Positions are measured from the wheel's middle plane, toward the chassis.
- Closes the chassis side of a wheel hub with a motor inside, and carries the wheel on a fixed axle.
- Rim: bore 192 mm, face at 16 mm, five M5 threads on a 103.5 mm radius. A rotor ring in the bore ends at 11 mm.
- Bearing: 20 x 42 x 12, from 19 to 31 mm. This one locates the wheel sideways, and its outer ring turns under the load.
- Shaft seal: 30 x 47 x 7, outside the bearing.
- Inside, still-standing coils and a board reach from 48 to 89 mm radius, and to 19 mm.
- The chassis wall stands at 54 mm; screw heads on it, facing the cover, reach 50.7 mm.
- Bearing load: 2.2 kN radial with 480 N axial, either way.
- The motor's magnets resist opening.
- Mud, rain and snow; the hub runs warm. 12 a year.

Bearing seat, seal seat and spigot must share one axis, or the motor's air gap suffers. The cover is therefore turned from 6061, and only the screw holes are milled afterwards.

A 191.96 mm spigot centres it in the rim and stops at 11.3 mm, just clear of the rotor ring. An O-ring groove in the spigot seals the joint.

The bearing seat is 0.03 mm tight, because the outer ring would creep under a turning load in warm aluminium. A shoulder on one side and a circlip on the other take the axial load both ways.

The floor is 3 mm thick with 4 mm coves at its corners, and its inside lies at 37 mm, well clear of coils and board. The outer face at 40 mm leaves 14 mm to the chassis wall and 10.7 mm to the screw heads on it.

Five M5 screws sit in counterbores. Between them are five M4 jacking threads, which lift the cover against the magnets' pull.

The model, in FreeCAD:

```python
"""Inner hub cover."""

import math

import FreeCAD as App
import Part
from FreeCAD import Vector

CLEAR = {3: 3.4, 4: 4.5, 5: 5.5, 6: 6.6}  # ISO 273, medium
LEAD = 0.5  # lead-in chamfers
WEB_HALF = 16
SPOKES = 5
HUB_R, HUB_HALF, HUB_FACE_R, HUB_EDGE, HUB_BLEND = 110, 40, 95, 22, 5
COVER_PCR = 103.5
COVER_CBORE = 9.5
COVER_SEAT = 22
JACK_SPOT, JACK_SEAT = 6, 25  # M4 jacking holes, which lift a cover against the magnets' pull
COVER_WALL, COVER_ROOM_R, COVER_COVE = 3, 93, 4
INNER_PILOT_R = 96
PILOT_END = 11.3
COVER_GROOVE = (12.8, 14.8, 1.15)
INNER_BOSS_R = 28
BEARING_OD = 42
BEARING_W = 12
BEARING_TIGHT = 0.03  # P7 seats, C3 bearings and retaining compound: the outer rings turn under the load, in aluminium that runs warm
INNER_BEARING_Z = -31
INNER_BOSS_Z = 14
SHOULDER_R = 18
CLIP_GROOVE_D = 44.5
CLIP_GROOVE_W = 1.85
SEAL_OD = 47
SEAL_W = 7


def section(points, *blends):
    """Half section of a round piece: (radius, z) corners; each blend is some of them and their radius."""
    corners = [Vector(r, 0, z) for r, z in points]
    runs = []
    for i, corner in enumerate(corners):
        run = [corner]
        for rounded, radius in blends:
            if points[i] in rounded:
                back = (corners[i - 1] - corner).normalize()
                ahead = (corners[(i + 1) % len(corners)] - corner).normalize()
                half = back.getAngle(ahead) / 2
                reach = radius / math.tan(half)
                middle = corner + (back + ahead).normalize() * (radius / math.sin(half) - radius)
                run = [corner + back * reach, middle, corner + ahead * reach]
        runs.append(run)
    edges = []
    for i, run in enumerate(runs):
        if len(run) == 3:
            edges.append(Part.Arc(*run).toShape())
        edges.append(Part.LineSegment(run[-1], runs[(i + 1) % len(runs)][0]).toShape())
    return Part.Face(Part.Wire(edges))


def cover_outside(pilot_r):
    """From the spigot's end round to the flat face; z runs away from the rim."""
    start, stop, deep = COVER_GROOVE
    r = pilot_r - 0.02
    return [(r - LEAD, PILOT_END), (r, PILOT_END + LEAD), (r, start), (pilot_r - deep, start), (pilot_r - deep, stop), (r, stop), (r, WEB_HALF),
            (HUB_R, WEB_HALF), (HUB_R, HUB_EDGE), (HUB_FACE_R, HUB_HALF)]


def cover_floor(boss_r):
    return [(boss_r, HUB_HALF - COVER_WALL), (COVER_ROOM_R, HUB_HALF - COVER_WALL)]


def cover_room(boss_r, boss_z):
    return [(BEARING_OD / 2 + LEAD, boss_z), (boss_r, boss_z), *cover_floor(boss_r), (COVER_ROOM_R, PILOT_END)]


def inner_cover_outline():
    seat, groove, stop = (BEARING_OD - BEARING_TIGHT) / 2, -INNER_BEARING_Z - BEARING_W, -INNER_BEARING_Z
    bore = [(SEAL_OD / 2 + LEAD, HUB_HALF), (SEAL_OD / 2, HUB_HALF - LEAD), (SEAL_OD / 2, HUB_HALF - SEAL_W - 0.3), (SHOULDER_R, HUB_HALF - SEAL_W - 0.3),
            (SHOULDER_R, stop), (seat, stop), (seat, groove), (CLIP_GROOVE_D / 2, groove), (CLIP_GROOVE_D / 2, groove - CLIP_GROOVE_W),
            (seat, groove - CLIP_GROOVE_W), (seat, INNER_BOSS_Z + LEAD)]
    return cover_outside(INNER_PILOT_R) + bore + cover_room(INNER_BOSS_R, INNER_BOSS_Z)


def counterbored_hole(angle, hole_r, bore_r, seat):
    """Cutter on the cover's bolt circle, with its counterbore's floor at z = seat."""
    a = math.radians(angle)
    x, y = COVER_PCR * math.cos(a), COVER_PCR * math.sin(a)
    hole = Part.makeCylinder(hole_r, HUB_HALF, Vector(x, y, 0))
    return hole.fuse(Part.makeCylinder(bore_r, HUB_HALF - seat, Vector(x, y, seat)))


outline = inner_cover_outline()
boss_r = INNER_BOSS_R

profile = section(outline, (cover_floor(boss_r), COVER_COVE), ([(HUB_FACE_R, HUB_HALF)], HUB_BLEND))
cover = profile.revolve(Vector(0, 0, 0), Vector(0, 0, 1), 360)
holes = []
for i in range(SPOKES):
    angle = i * 360 / SPOKES
    holes.append(counterbored_hole(angle, CLEAR[5] / 2, COVER_CBORE / 2, COVER_SEAT))
    holes.append(counterbored_hole(angle + 180 / SPOKES, 2, JACK_SPOT / 2, JACK_SEAT))

result = cover.cut(holes)
Part.show(result)
```
